A servo motor's cable outlet is an elbow that is turned by hand. We need the fixed base it turns in, 20,000 a year. Heights are from the base's underside, radii from the pivot's axis.

- Motor: flat pad 27.4 mm square, with an 18.4 mm hole and four M3 threads on a 20 mm square.
- Elbow: a 15 mm pivot passes down through the base. A foot 22.6 mm across rests at 7.5 mm. A snap ring 17.4 mm across holds the pivot from below.
- Pivot seal: O-ring 14.5 x 3 mm, which must also hold the elbow's setting by friction.
- Stop: the elbow has a lug 35° wide, out to radius 13.2 mm, from 7.5 to 9.6 mm high. The elbow's body sweeps round above that. Travel must be at least 270°.
- Loads: 5 Nm against the stop, and 100 N down on the outlet, 40.8 mm from the axis.
- IP67 at pad and pivot.

Sealing, friction and a stop all have to fit under the elbow's body, 9.6 mm up. Die-cast zinc fills the thin walls this leaves. The bore and the O-ring's seat are then turned, and the part is plated.

The lower bore is 15.1 mm and guides the pivot. Above it the seat is 19.6 mm, which squeezes the 3 mm ring to (19.6 - 15) / 2 = 2.3 mm. That seals the pivot and gives the friction. The mouth widens to 20.6 mm to lead the ring in. On the pivot, though, the ring is 15 + 2 x 3 = 21 mm across, 0.4 mm wider than that, and a sharp turned edge can cut it. So the edge is rounded by 0.4 mm, which opens the mouth to about 21.1 mm. Underneath, a groove 1.15 mm deep takes a 1.5 mm O-ring against the pad.

A tab 15° wide stops the lug, which leaves 360 - 35 - 15 = 310° of travel. It starts at radius 11.5 mm, just clear of the foot, and ends 0.2 mm below the elbow's body. It meets the lug over 1.7 x 1.9 mm, so 5 Nm gives 5,000 / 12.35 = 405 N, or 125 MPa.

The screw seats are sunk to 4.7 mm. Heads 2.4 mm high then end at 7.1 mm, and the lug passes over them.

CAD program (build123d, mm):

```python
"""Connector base."""

from math import cos, radians, sin
from build123d import *

CLEAR_M3 = 3.4
GLAND_W = 2
GLAND_DEPTH = 1.15
BASE, BASE_R, BASE_SEAT, BASE_T, BASE_H, BASE_NECK, BASE_PITCH = 25.8, 3, 4.7, 6.3, 7.5, 22.6, 20
BASE_GLAND = 19  # inner wall of the groove under the base
TAB_ANGLE = 246
TAB_ARC = 15
TAB_R = 15.3
TAB_H = 9.4
PIVOT_D = 15
PIVOT_PLAY = 0.1
PIVOT_GLAND = (19.6, 4.4)
PIVOT_LEAD_IN = (20.6, 1.3)
MOUTH_R = 0.4  # rounds the turned edge, which would cut the O-ring
STANDING = (Align.CENTER, Align.CENTER, Align.MIN)


def polar(r, angle):
    return r * cos(radians(angle)), r * sin(radians(angle))


def outline(corners, plane=Plane.XY):
    """A polygon; a third number rounds its corner."""
    with BuildSketch(plane) as sketch:
        Polygon(*[c[:2] for c in corners], align=None)
        for x, y, r in (c for c in corners if len(c) == 3):
            fillet(sketch.vertices().sort_by_distance((x, y, 0))[0], r)
    return sketch.sketch


def half(*corners):
    """Half a section to revolve, from (diameter, z) corners."""
    return outline([(d / 2, *rest) for d, *rest in corners], Plane.XZ)


def sector(r0, r1, middle, arc, z):
    with BuildSketch(Plane.XY.offset(z)) as sketch:
        Polygon((0, 0), polar(2 * r1, middle - arc / 2), polar(2 * r1, middle + arc / 2), align=None)
        Circle(r1, mode=Mode.INTERSECT)
        Circle(r0, mode=Mode.SUBTRACT)
    return sketch.sketch


bore, (seat, depth), (mouth, lead_in) = PIVOT_D + PIVOT_PLAY, PIVOT_GLAND, PIVOT_LEAD_IN
with BuildPart() as part:
    with BuildSketch(Plane.XY.offset(BASE_SEAT)):
        RectangleRounded(BASE, BASE, BASE_R)
    extrude(amount=-BASE_SEAT, taper=1)
    with BuildSketch(Plane.XY.offset(BASE_SEAT)):
        RectangleRounded(BASE, BASE, BASE_R)
    extrude(amount=BASE_T - BASE_SEAT)
    fillet(part.edges().group_by(Axis.Z)[-1], 1.2)
    revolve(half((0, BASE_SEAT), (BASE_NECK + 2.4, BASE_SEAT + 0.4), (BASE_NECK, BASE_T + 0.6), (BASE_NECK, BASE_H), (0, BASE_H)), Axis.Z)
    extrude(sector(BASE_NECK / 2 + 0.2, TAB_R, TAB_ANGLE, TAB_ARC, BASE_SEAT), TAB_H - BASE_SEAT, taper=0.6)
    with GridLocations(BASE_PITCH, BASE_PITCH, 2, 2):
        Cone(CLEAR_M3 / 2 + 0.1, CLEAR_M3 / 2, BASE_SEAT, align=STANDING, mode=Mode.SUBTRACT)
        with Locations((0, 0, BASE_SEAT)):
            Cone(3, 3.1, TAB_H - BASE_SEAT, align=STANDING, mode=Mode.SUBTRACT)
    revolve(half((0, 0), (bore, 0), (bore, BASE_H - depth), (seat, BASE_H - depth), (seat, BASE_H - lead_in), (mouth, BASE_H), (0, BASE_H)),
            Axis.Z, mode=Mode.SUBTRACT)
    fillet(part.edges().sort_by_distance((0, mouth / 2, BASE_H))[0], MOUTH_R)
    revolve(half((BASE_GLAND - 0.1, 0), (BASE_GLAND + 2 * GLAND_W + 0.1, 0), (BASE_GLAND + 2 * GLAND_W, GLAND_DEPTH), (BASE_GLAND, GLAND_DEPTH)),
            Axis.Z, mode=Mode.SUBTRACT)

result = part.part
```
